- What it does: takes drive from a small pinion at 4.45:1 and passes 1.07 N m at stall to the pinion pressed into its centre. It is the third wheel of a sealed servo.
- Measured from its axis and its lower face, in mm.
- Driving pinion: 11 teeth, module 0.3, 20°, profile shift +0.55, 4.17 outside, 9.0 away, full teeth from −0.35 to 2.8. Force 160 N.
- Centre pinion: a stub with 11 teeth of module 0.5, shift +0.5, turned to 6.02, from 0 to 2.8. Its upper end must stay proud, as it takes the thrust.
- Output shaft: 6.7 diameter, 11.0 away on the other side.
- Below: other gears up to −0.35. Above: a fixed bush at 3.05.
- 184 rpm, grease. 50,000 a year.

A ratio of 4.45 from 11 teeth gives 49. The shift of −0.55 mirrors the pinion's, so the pair runs at 9 mm. It also brings the outside down to 14.97 mm, which passes the output shaft with 0.16 mm to spare; unshifted, the wheel would be 15.3 and touch it.

The face is 2.7 mm, which fills the height but stays 0.1 below the stub's end, so the stub takes the thrust. At 160 N the teeth see 160/(2.7 × 0.3) = 198 MPa before the form factor, around 600 at the root. I use 16MnCr5, hobbed and case-hardened.

The centre is drilled 5.1 and broached to the stub's tooth form at 6.00, a 0.02 press. Torque of 1.07 N m at 2.78 mm radius is 385 N, spread over 11 teeth of 0.45 x 2.7 mm: about 29 MPa. A smooth press fit would have to hold all of that by friction. With no hub, the wheel is a flat disc and is quick to turn.

The part in FreeCAD (millimetres):

```python
"""Wheel 3."""

import math
import FreeCAD as App
import Part
from FreeCAD import Vector

STAGES = [(0.3, 9, 51, 0.5, 3.5), (0.3, 12, 48, 0.55, 4.48), (0.3, 11, 49, 0.55, 4.17), (0.5, 11, 33, 0.5, 6.95)]
PRESSURE_ANGLE = 20
THINNING = {0.3: 0.025, 0.5: 0.012}         # taken off the thickness of each gear's teeth for backlash, by module
WHEEL3_H, WHEEL3_BORE, WHEEL3_PILOT = 2.7, 6, 5.1


def polar(radius, angle):
    return Vector(radius * math.cos(angle), radius * math.sin(angle), 0)


def wheel_d(stage):
    module, _, teeth, shift, _ = STAGES[stage]
    return module * (teeth + 2 - 2 * shift)


def gear_outline(module, teeth, shift, outside_d):
    """Involute teeth, the first one on +X."""
    alpha = math.radians(PRESSURE_ANGLE)
    pitch_r, tip_r = module * teeth / 2, outside_d / 2
    base_r, root_r = pitch_r * math.cos(alpha), pitch_r + module * (shift - 1.25)
    thickness = module * (math.pi / 2 + 2 * shift * math.tan(alpha)) - THINNING[module]

    def half_angle(radius):
        roll = math.acos(min(base_r / radius, 1))
        return thickness / (2 * pitch_r) + math.tan(alpha) - alpha - math.tan(roll) + roll

    fillet_r, step = root_r + 0.25 * module, 2 * math.pi / teeth
    foot_r = max(base_r, fillet_r)
    flank = (foot_r, 0.55 * foot_r + 0.45 * tip_r, tip_r)
    tooth = []
    if foot_r > fillet_r:
        tooth.append(Part.LineSegment(*[polar(r, -half_angle(r)) for r in (fillet_r, foot_r)]).toShape())
    tooth.append(Part.Arc(*[polar(r, -half_angle(r)) for r in flank]).toShape())
    tooth.append(Part.Arc(*[polar(tip_r, side * half_angle(tip_r)) for side in (-1, 0, 1)]).toShape())
    tooth.append(Part.Arc(*[polar(r, half_angle(r)) for r in reversed(flank)]).toShape())
    if foot_r > fillet_r:
        tooth.append(Part.LineSegment(*[polar(r, half_angle(r)) for r in (foot_r, fillet_r)]).toShape())
    tooth.append(Part.Arc(polar(fillet_r, half_angle(fillet_r)), polar(root_r, step / 2), polar(fillet_r, step - half_angle(fillet_r))).toShape())
    edges = [edge.rotated(Vector(0, 0, 0), Vector(0, 0, 1), 360 * n / teeth) for n in range(teeth) for edge in tooth]
    return Part.Face(Part.Wire(edges))


def wheel_outline(stage):
    module, _, teeth, shift, _ = STAGES[stage]
    return gear_outline(module, teeth, -shift, wheel_d(stage))


def serration(wheel, bore, pilot, height):
    """The hole in a stage's wheel that takes the toothed stub of the next pinion, a tooth of which lies in line with a gap of the wheel."""
    module, teeth, _, shift, _ = STAGES[wheel + 1]
    hole = gear_outline(module, teeth, shift, bore).extrude(Vector(0, 0, height))
    hole.rotate(Vector(0, 0, 0), Vector(0, 0, 1), -180 / STAGES[wheel][2])
    return hole.fuse(Part.makeCylinder(pilot / 2, height))


wheel = wheel_outline(2).extrude(Vector(0, 0, WHEEL3_H))
wheel = wheel.cut(serration(2, WHEEL3_BORE, WHEEL3_PILOT, WHEEL3_H))

result = wheel
Part.show(result)
```
